Upper housing of a sewer crawler; it closes the hull and carries the camera lift. Datum: floor under the middle axle, x rearward, z up.

- Hull: joint face z = 106, 380 x 96; O-ring line 372.6 x 72.6. M4 screws from below at x ±21, ±94, ±171, y ±41; two 4 mm dowels.
- Lift shaft across at x -17, z 124. Each end: bearing 21 x 5, then 10 mm of 22 mm seals, flush at y ±33.
- Upper link pivots at x 3, z 156, M5, on y ±33. Links swing outside y ±42. At the bottom of the stroke the lower links land on two buffers, 15 x 20, whose M4 studs screw into the flange at x -118, y ±41.
- Lift drive hangs from z 146 on four M4 screws and reaches z 163, x 132.
- Electronics reach z 125 ahead of the shaft.
- Cable socket M16 x 1.5 at x -99; lamp housing on the rear face, x 178.
- Lowered head: stay below z 117 ahead of x -180, and below z 136 from there to x -130.
- Load: 910 N at the worm; 0.5 bar either way.
- 200 a year.

The cover is a pressure lid and a gearbox housing in one, so I mill it from a billet of 6061-T6 and black anodise it. At 200 a year a casting tool wouldn't pay, and the lift shaft's two seats belong in the same solid piece.

The front is 66 mm wide, which leaves 9 mm on each side between wall and links. Behind the pivots it widens to 90 mm for the boards. The deck is at z = 132, under the lowered head; a slope leads to the roof at 167, over the lift drive.

The thinnest large panel is the deck: 2.5 mm over a room 54 wide. At 0.5 bar it sees about 0.5 × 0.05 × (54 / 2.5)² = 12 MPa. The roof is 3.5 mm.

A spot face in the slope gives the cable socket a flat seat with 7 mm of thread. Screws ahead of the step pass through the 6 mm flange; those behind it end blind. All lie outside the O-ring, so none opens a leak.

The part in CadQuery (millimetres):

```python
"""Top cover."""

import math
import cadquery as cq

SIDES = (-1, 1)
JOINT = 106
HULL_X, HULL_Y = 190, 48
BAY_Y = 33.5
COVER_SCREWS = [(s * x, t * 41) for x in (21, 94, 171) for s in SIDES for t in SIDES]  # from below
COVER_DOWELS = [(40, 41), (135, -41)]
FLANGE_TOP, DECK, ROOF, CEILING = 112, 132, 167, 163.5
DECK_X, STEP_X, TAIL_X = -177, 14, 178
FRONT_Y, REAR_Y = 33, 45
SLOPE = (-118, -45, 60)  # foot, crest, blend radius
STRIP_X, STRIP_Y, STRIP_H, STRIP_TIP = (-148, 82), 20, 1.5, (13, 14)  # the tip's half width, and the length of its taper
CHANNEL_X = -28
CHANNEL_Y = 10
DECK_SOCKET_X = -99
DECK_SOCKET_Z = 136.5
DECK_SOCKET_SEAT = 29
BUFFERS = [(-118, s * 41) for s in SIDES]
DECK_CEILING, THROAT_Y, PAD_Z = 129.5, 17, 146
REAR_LAMP = (16, 130)
REAR_CAMERA_Z = 150.5
REAR_WIRE_Z = 140.5
LAMP_HOUSE_SCREWS = [(s * y, z) for s in SIDES for y, z in ((38, 130), (18.5, 158))]
REAR_CAMERA_SCREWS = [(s * 7.5, REAR_CAMERA_Z) for s in SIDES]
LIFT = (-17, 124)  # x and z of the lift shaft
PIVOT_STEP = (20, 32)  # from the lower to the upper link
UPPER_FOOT = (LIFT[0] + PIVOT_STEP[0], LIFT[1] + PIVOT_STEP[1])
WORM_BRACKET_SCREWS = [(x, s * y) for x, y in ((-50, 9), (28, 25)) for s in SIDES]
LIFT_BEARING_Y = 18
LIFT_SEAT = 20.99
LIFT_SEAL_Y = 23
LAMP_HOLES = 11
LAMP_PADS = (5, 7.5)
WIRE_HOLE = 3
PITCHES = {2: 0.4, 2.5: 0.45, 3: 0.5, 4: 0.7, 5: 0.8, 6: 1, 8: 1, 10: 1.5, 12: 1.5, 16: 1.5, 20: 1.5}
X, Y, Z = "XYZ"


def across(axis, at):
    """The workplane square to an axis. Its coordinates are y, z for X; x, z for Y; x, y for Z."""
    plane, offset = {X: ("YZ", at), Y: ("XZ", -at), Z: ("XY", at)}[axis]
    return cq.Workplane(plane).workplane(offset=offset)


def block(x0, x1, half_width, z0, z1, radius):
    """A block centred on y = 0, with rounded upright edges."""
    return (
        cq.Workplane("XY", origin=((x0 + x1) / 2, 0, z0))
        .rect(x1 - x0, 2 * half_width)
        .extrude(z1 - z0)
        .edges("|Z")
        .fillet(radius)
    )


def stepped_block(front, step, rear, narrow, wide, top, inner, outer):
    """A block on the joint that widens at a step, with rounded inner and outer upright edges."""
    return (
        across(Z, JOINT)
        .polyline([
            (front, -narrow), (step, -narrow), (step, -wide), (rear, -wide),
            (rear, wide), (step, wide), (step, narrow), (front, narrow),
        ])
        .close()
        .extrude(top - JOINT)
        .edges("|Z").edges("not(<X or <Y or >Y)").fillet(inner)
        .edges("|Z").edges("<X or <Y or >Y").fillet(outer)
    )


def holes(axis, start, end, d, spots=((0, 0),)):
    """Cutters for round holes along an axis from start to end."""
    depth = start - end if axis == Y else end - start
    return across(axis, start).pushPoints(spots).circle(d / 2).extrude(depth)


def tapped(axis, start, end, size, spots=((0, 0),)):
    """Blind threads from start to end, drilled three pitches deeper."""
    drilled = end + math.copysign(3 * PITCHES[size], end - start)
    return holes(axis, start, drilled, size - PITCHES[size], spots).union(holes(axis, start, end, size, spots))


REAR_LAMPS = [(s * REAR_LAMP[0], REAR_LAMP[1]) for s in SIDES]
REAR_LAMP_SCREWS = [(y + s * LAMP_HOLES, z) for y, z in REAR_LAMPS for s in SIDES]
REAR_LAMP_WIRES = [(y + s * LAMP_PADS[1], z + LAMP_PADS[0]) for y, z in REAR_LAMPS for s in SIDES]


def roof_line(lift=0):
    """The cover seen from the side: deck, slope and roof, raised by lift."""
    foot, crest, blend = SLOPE
    shift = lift * math.tan(math.atan2(ROOF - DECK, crest - foot) / 2)
    return (
        across(Y, HULL_Y)
        .polyline([
            (-HULL_X, JOINT), (HULL_X, JOINT), (HULL_X, ROOF + lift), (crest - shift, ROOF + lift),
            (foot - shift, DECK + lift), (-HULL_X, DECK + lift),
        ])
        .close()
        .extrude(2 * HULL_Y)
        .edges(cq.selectors.NearestToPointSelector((crest - shift, 0, ROOF + lift))).fillet(blend + lift)
        .edges(cq.selectors.NearestToPointSelector((foot - shift, 0, DECK + lift))).fillet(blend - lift)
    )


strip = (
    across(Z, JOINT)
    .polyline([
        (STRIP_X[0], -STRIP_TIP[0]), (STRIP_X[0] + STRIP_TIP[1], -STRIP_Y), (STRIP_X[1], -STRIP_Y),
        (STRIP_X[1], STRIP_Y), (STRIP_X[0] + STRIP_TIP[1], STRIP_Y), (STRIP_X[0], STRIP_TIP[0]),
    ])
    .close()
    .extrude(ROOF + STRIP_H - JOINT)
    .edges("|Z").edges("not(<X or >X)").fillet(10)
    .edges("|Z").edges(">X").fillet(8)
    .edges("|Z").edges("<X").fillet(4)
    .intersect(roof_line(STRIP_H))
)

# the rim of the roof is rounded, but not the lines across it where the slope blends in
cover = (
    stepped_block(DECK_X, STEP_X, TAIL_X, FRONT_Y, REAR_Y, ROOF, 6.5, 3)
    .intersect(roof_line())
    .edges("not(|Z or <Z)")
    .filter(lambda e: abs(e.Center().y) > 1 or not DECK_X + 1 < e.Center().x < TAIL_X - 1)
    .fillet(2)
    .union(strip)
    .union(block(-HULL_X, HULL_X, HULL_Y, JOINT, FLANGE_TOP, 3))
    .cut(block(CHANNEL_X, STRIP_X[1] + 2 * CHANNEL_Y, CHANNEL_Y, ROOF, ROOF + STRIP_H, 6.5))
    .cut(holes(Z, ROOF, DECK_SOCKET_Z, DECK_SOCKET_SEAT, [(DECK_SOCKET_X, 0)]))
    .cut(holes(Z, ROOF, JOINT, 16, [(DECK_SOCKET_X, 0)]))  # M16 x 1.5
    .cut(holes(Z, JOINT, JOINT + 6, 4.05, COVER_DOWELS))
)

# rooms for the converter, the lift drive and the control board
cover = (
    cover
    .cut(block(DECK_X + 6, -36, 27, JOINT, DECK_CEILING, 6.5))
    .cut(stepped_block(-60, 20, TAIL_X - 10, THROAT_Y, BAY_Y, PAD_Z, 5, 6.5))
    .cut(block(-43, 50, THROAT_Y, JOINT, CEILING, 6.5))
    .cut(block(38, TAIL_X - 10, BAY_Y, JOINT, CEILING, 6.5))
    .cut(tapped(Z, PAD_Z, PAD_Z + 8, 4, WORM_BRACKET_SCREWS))
    .cut(holes(Z, JOINT, FLANGE_TOP, 4, [(x, y) for x, y in COVER_SCREWS if x < STEP_X] + BUFFERS))
    .cut(tapped(Z, JOINT, JOINT + 8, 4, [(x, y) for x, y in COVER_SCREWS if x > STEP_X]))
    .cut(holes(Y, -FRONT_Y, FRONT_Y, 19, [LIFT]))
)

for s in SIDES:
    mouth = cq.Vector(LIFT[0], s * FRONT_Y, LIFT[1])
    cover = (
        cover
        .cut(holes(Y, s * FRONT_Y, s * LIFT_BEARING_Y, LIFT_SEAT, [LIFT]))  # seat for a 6801 bearing
        .cut(holes(Y, s * FRONT_Y, s * LIFT_SEAL_Y, 22, [LIFT]))  # seat for the two seals
        .cut(cq.Solid.makeCone(11.4, 11, 0.4, mouth, cq.Vector(0, -s, 0)))  # lead-in
        .cut(tapped(Y, s * FRONT_Y, s * (FRONT_Y - 11), 5, [UPPER_FOOT]))
        .cut(holes(Y, s * FRONT_Y, s * (FRONT_Y - 2.5), 8, [UPPER_FOOT]))
        .cut(holes(Y, s * REAR_Y, s * FRONT_Y, 20, [UPPER_FOOT]))  # spot face
    )

cover = (
    cover
    .cut(tapped(X, TAIL_X, TAIL_X - 6, 3, LAMP_HOUSE_SCREWS))
    .cut(tapped(X, TAIL_X, TAIL_X - 5, 2, REAR_LAMP_SCREWS + REAR_CAMERA_SCREWS))
    .cut(holes(X, TAIL_X, TAIL_X - 10, 4.5, [(0, REAR_WIRE_Z)]))
    .cut(holes(X, TAIL_X, TAIL_X - 10, WIRE_HOLE, REAR_LAMP_WIRES))
)

result = cover
```
